Crumbs fall through the short wire belt on which centres are laid, ahead of the chocolate tank. Catch them, and keep them out of the tank.

Take the tank's rim as height 0 and the outer face of its end wall as distance 0, outward positive. Two side plates stand 336 mm apart, their undersides at height 0, and reach out to 236 mm. Each has a 5 mm pin that stands 6 mm inward, at 216 mm out and height 10. Sprockets turn above the wall, their lowest tips at height 5.2. A strap, 24 mm wide and 1.5 mm thick, lies against the wall and ends at height 3.5. It gets welded to your part and takes a hand screw lower down. The part must slide in and out from the infeed end, without tools, for emptying and washing. Forty are needed each year.

I fold a shallow tray from 1.5 mm stainless 304, with a lip on all four sides. It is 334 mm wide, so it slides between the plates with 1 mm each side. Its floor lies 5 mm below the rim and its 11 mm side lips rise inside the plates, so little falls past the edges.

The lip toward the tank is only 8.5 mm high and ends at 3.5. At 11 mm it would reach 6 and foul the sprockets, whose tips come down to 5.2. The outer lip is 14 mm.

Each side lip carries a hook that is open toward the tank. Pushed inward, the hooks pass over the two pins and rest on them, which holds the outer end; the strap holds the inner one. One hand screw frees the tray. Laser and brake make it without tooling.

The model, in CadQuery:

```python
"""Infeed tray.

The tank's rim lies at z = 865. The end wall's outer face is y = 0, and y runs toward the tank, so distances outward are negative. The middle between the side plates is x = 430.
"""

import math

import cadquery as cq

THIN = 1.5
RIM_Z = 865
INFEED_TRAY_Z = RIM_Z - 5
TRAY_PIN = (-216, 875)
TRAY_LIP = 8.5
MID_X = 430
INNER_W = 336
REAR_IN, FRONT_IN = MID_X - INNER_W / 2, MID_X + INNER_W / 2
FRAME_Y = (-236, 817)


def flange(start, end, z, height, t, ear):
    """A square flange on a flat that lies at z and ends 2 t left of the line start to end. Ears close the corners."""
    a, b = cq.Vector(*start, z), cq.Vector(*end, z)
    length = (b - a).Length
    along = (b - a).normalized()
    across = cq.Plane(origin=a, xDir=along.cross(cq.Vector(0, 0, 1)), normal=along * -1)
    s = math.sqrt(0.5)
    # the inner radius is one thickness
    bend = (
        cq.Workplane(across)
        .moveTo(-3 * t, 0)
        .lineTo(-2 * t, 0)
        .threePointArc((-2 * t + 2 * t * s, 2 * t - 2 * t * s), (0, 2 * t))
        .lineTo(0, height)
        .lineTo(-t, height)
        .lineTo(-t, 2 * t)
        .threePointArc((-2 * t + t * s, 2 * t - t * s), (-2 * t, t))
        .lineTo(-3 * t, t)
        .close()
        .extrude(-length)
    )
    ears = (
        cq.Workplane(across)
        .workplane(offset=ear)
        .moveTo(-t / 2, (2 * t + height) / 2)
        .rect(t, height - 2 * t)
        .extrude(-(length + 2 * ear))
    )
    return bend.union(ears)


def pan(z, a0, a1, b0, b1, t, heights):
    """A sheet with flanges along its b0, a1, b1 and a0 edges; the sizes are outside ones."""
    u0, u1, v0, v1 = a0 + 2 * t, a1 - 2 * t, b0 + 2 * t, b1 - 2 * t
    body = cq.Workplane("XY", origin=(u0, v0, z)).box(u1 - u0, v1 - v0, t, centered=False)
    edges = (((u0, b0), (u1, b0)), ((a1, v0), (a1, v1)), ((u1, b1), (u0, b1)), ((a0, v1), (a0, v0)))
    for (start, end), height in zip(edges, heights):
        body = body.union(flange(start, end, z, height, t, t - 0.2))
    return body


tray = pan(INFEED_TRAY_Z, REAR_IN + 1, FRONT_IN - 1, FRAME_Y[0] - 2, -THIN, THIN, (14, 11, TRAY_LIP, 11))
y, z = TRAY_PIN
for side in (REAR_IN + 1, FRONT_IN - 1 - THIN):  # hooks that slide over a pin in each side plate
    hook = (
        cq.Workplane("YZ", origin=(side, 0, 0))
        .polyline([(y - 16, z - 6), (y - 3, z - 6), (y - 3, z + 2.5), (y + 6, z + 2.5), (y + 6, z + 10), (y - 16, z + 10)])
        .close()
        .extrude(THIN)
        .edges("|X")
        .edges(cq.selectors.NearestToPointSelector((side + THIN / 2, y - 16, z + 10)))
        .fillet(4)
        .edges("|X")
        .edges(cq.selectors.BoxSelector((side - 1, y - 4, z + 2), (side + THIN + 1, y + 7, z + 11)))
        .fillet(2)
    )
    tray = tray.union(hook)

result = tray
```
